Sixty robots a year need one support for their drive electronics, wired on the bench and slid in from the front. With x aft of the drive axle and y from the centre line, it rests on M6 threads at x −49.5 and 192.5, y ±66. Two motors leave 164 mm between them, and a frame plate at the same level begins at x 302.

It carries under 1 kg. A motor driver has M4 screws on 60 × 70 mm. Eight smaller units have two M4 screws each, through ears 4 mm thick. A controller board stands on M3 posts on 94 × 106 mm. A battery socket with a 22.5 × 11.5 mm body must be reached from below; its M3 screws are 32 mm apart. The welded frame's threads may be slightly out of place.

With so little weight, thread depth sets the thickness. At 4 mm, an M4 × 8 screw through a 4 mm ear fills the thread without standing out below. All 20 M4 and two M3 threads are cut straight into the sheet, so there are no loose nuts to reach for.

The sheet is aluminium 5052-H32, laser-cut, then drilled and tapped. It also spreads the driver's heat. It measures 358 × 156 mm: that passes the motors with 4 mm on each side and ends 6 mm short of the frame plate.

The four frame holes are 7 mm, to take up welding errors. Four 4.2 mm holes receive pressed-in posts for the board. The socket's opening is 23.5 × 12.5 mm, at x −8, y 66, so the battery plug goes in from underneath.

The model, in OpenSCAD:

```openscad
// Electronics tray.

$fn = 96;

SIDES = [-1, 1];  // left, right
FRAME_CLEAR = 7;  // ISO 273 coarse, for M6 screws that go into the welded frame
FRONT_TUBE_X = -49.5;
REAR_TUBE_X = 192.5;
CLINCH_HOLE = 4.2;  // M3
TRAY_X = [-62, 296];
TRAY_HALF = 78;
TRAY_T = 4;
TRAY_SCREW_Y = 66;
DRIVER_AT = [22, 0];
DRIVER_SCREWS = [60, 70];
IMU_AT = [-38, 0];
IMU = [30, 30, 14];
CONTACTOR_AT = [252, -52];
CONTACTOR = [44, 36, 42];
DIODE_AT = [252, -18];
PRECHARGE_AT = [252, 8];
POWER_PART = [30, 16, 14];
CONTROL_FUSE_AT = [200, -30];
CHARGE_FUSE_AT = [200, 30];
BLADE_FUSE = [24, 14, 14];
RADIO_AT = [244, 46];
RADIO = [44, 32, 20];
TAIL_PLUG_AT = [287, 46];
TAIL_PLUG = [24, 14, 14];
BATTERY_SOCKET_AT = [-8, 66];
XT90 = [22, 11];
XT_EAR = 5;
XT_PLAY = 0.5;
EAR = 7;  // from a unit's body to its screw
BOARD_AT = [128, 0];
BOARD_HOLES = [94, 106];

// Four places on a rectangle.
function grid(centre, spacing) =
    [for (i = SIDES, j = SIDES) centre + [i * spacing[0], j * spacing[1]] / 2];

function ear_screws(at, size) =
    [for (side = SIDES) at + [side * (size[0] / 2 + EAR), 0]];

function socket_screws(plug) =
    [for (side = SIDES) [side * (plug[0] / 2 + XT_EAR), 0]];

function socket_opening(plug) =
    [plug[0] + 3 * XT_PLAY, plug[1] + 3 * XT_PLAY];

TRAY_SCREWS = [for (x = [FRONT_TUBE_X, REAR_TUBE_X], side = SIDES) [x, side * TRAY_SCREW_Y]];
TRAY_TAPS = concat(
    grid(DRIVER_AT, DRIVER_SCREWS),
    [for (unit = [[IMU_AT, IMU],
                  [CONTROL_FUSE_AT, BLADE_FUSE],
                  [CHARGE_FUSE_AT, BLADE_FUSE],
                  [TAIL_PLUG_AT, TAIL_PLUG]],
          side = SIDES)
        unit[0] + [0, side * (unit[1][0] / 2 + EAR)]],
    ear_screws(CONTACTOR_AT, CONTACTOR),
    ear_screws(DIODE_AT, POWER_PART),
    ear_screws(PRECHARGE_AT, POWER_PART),
    ear_screws(RADIO_AT, RADIO)
);
BATTERY_SOCKET_TAPS = [for (place = socket_screws(XT90)) BATTERY_SOCKET_AT + place];
STANDOFFS = grid(BOARD_AT, BOARD_HOLES);

module rounded_rectangle(size, r) {
    offset(r = r)
        square([size[0] - 2 * r, size[1] - 2 * r], center = true);
}

module holes(diameter, places) {
    for (place = places)
        translate(place)
            circle(d = diameter);
}

module tray() {
    linear_extrude(height = TRAY_T)
        difference() {
            translate([(TRAY_X[0] + TRAY_X[1]) / 2, 0])
                rounded_rectangle([TRAY_X[1] - TRAY_X[0], 2 * TRAY_HALF], 6);
            holes(FRAME_CLEAR, TRAY_SCREWS);
            holes(4, TRAY_TAPS);
            holes(3, BATTERY_SOCKET_TAPS);
            holes(CLINCH_HOLE, STANDOFFS);
            translate(BATTERY_SOCKET_AT)
                rounded_rectangle(socket_opening(XT90), XT_PLAY);
        }
}

tray();
```
